Two of these members carry the deck of a folding wheelchair platform, one near each end. Distances run outward from the platform's fold axis.

Each starts against a motor plate at 88 mm and ends against a ramp bracket at 718 mm. A 15 mm hinge plate lies along its outer side as far as 190 mm and holds it up; beyond that it is a cantilever. Cross beams meet its inner side at 150 to 190 and 698 to 718 mm. The deck rests on top and is held by M4 screws at 200, 400 and 600 mm, in a line 20 mm inboard of the hinge plate. Below, a sensing pan can rise to 40.4 mm under the deck.

The rated 225 kg stands 404 mm out. Allow for all of it on one member. It is welded into the frame and painted, for indoor use. Make 600 a year.

Depth is what a cantilever wants, and the rising pan allows 40.4 mm, so I use 40 mm square tube. With 2 mm walls its section modulus is 3.5 cm³, or about 3.1 where a screw hole is cut. All 225 kg on one member, 204 mm beyond the first hole, makes 450 N m and about 145 MPa. S355 takes that easily, and with the load shared the member bends by less than 1 mm at the load.

Flat sides suit the neighbours: hinge plate and beams weld straight on, and the deck lies flush. The ends are sawn square, 630 mm apart, to fit between motor plate and ramp bracket.

A 2 mm wall holds fewer than three M4 threads. The top face therefore has three 6 mm holes for rivet nuts, countersunk to 9 mm so that the deck still lies flat.

The part in CadQuery (millimetres):

```python
"""Main arm."""

import cadquery as cq

RIVET_NUTS = {4: (6, 9, 9), 5: (7, 10, 10)}  # by thread: hole, countersunk head, length as set
DECK_REAR = 84
FRAME = 40
FRAME_WALL = 2
DECK_SCREWS = (200, 400, 600)
RAMP_LUGS = (DECK_REAR, 401, 718)
MOUNT_T = 4


def box_section(w, h, wall, length):
    return (
        cq.Workplane("XZ", origin=(0, RAMP_LUGS[2], 0))
        .rect(w, h)
        .extrude(length)
        .edges("|Y")
        .fillet(2 * wall)
        .faces("|Y")
        .shell(-wall)
    )


def nut_holes(body, places, z, d, wall):
    """Countersunk holes for rivet nuts."""
    hole, head, _ = RIVET_NUTS[d]
    return (
        body.copyWorkplane(cq.Workplane("XY", origin=(0, 0, z)))
        .pushPoints(places)
        .cskHole(hole, head, 90, depth=wall)
    )


arm = box_section(FRAME, FRAME, FRAME_WALL, RAMP_LUGS[2] - DECK_REAR - MOUNT_T)
arm = nut_holes(arm, [(0, y) for y in DECK_SCREWS], FRAME / 2, 4, FRAME_WALL)

result = arm
```
